- A spring and seal in one: it sits behind the plastic sliding ring that closes a turning joint of a robot arm.
- It lies round the sliding ring's collar, 115.5 mm across, in a housing pocket 123 mm across.
- Between the pocket's floor and the ring's back there are 2 mm.
- It must press the ring forward with about 50 N, evenly all round, and make up for small errors in that gap.
- It doesn't turn; the sliding happens on the ring's front.
- Coolant mist and dust must not pass (IP54), at 5 to 60 °C.
- 1,200 a year.

Fifty newtons spread round a joint this wide is a very soft push, too soft for solid rubber in a 2 mm gap. Closed-cell foam gives it, and doesn't soak up coolant. I choose nitrile (NBR/PVC), as the oil in most coolants swells EPDM.

The ring is 115.5 mm inside, to sit on the collar without slack, and 3.5 mm wide. That leaves 0.25 mm to the pocket's wall, where the foam can spread. Its area is π × 119 × 3.5 = 1,310 mm², so 50 N is 0.038 MPa.

I choose 3 mm sheet, squeezed by a third to 2 mm. A soft grade gives about that pressure there; the supplier's sheet is to be tested for it, and for how much it sets with time. With 1 mm of squeeze, an error of 0.1 mm in the gap changes the squeeze by only a tenth.

A flat ring with plain edges needs only a steel-rule die.

CAD program (CadQuery, mm):

```python
"""Large seam foam."""

import cadquery as cq

RING_PLAY = 0.5
FOAM = 3
FOAM_W = 3.5
ARM_FRONT = 116
bore_d = ARM_FRONT - RING_PLAY

ring = cq.Workplane("XY").circle(bore_d / 2 + FOAM_W).circle(bore_d / 2).extrude(FOAM)

result = ring
```
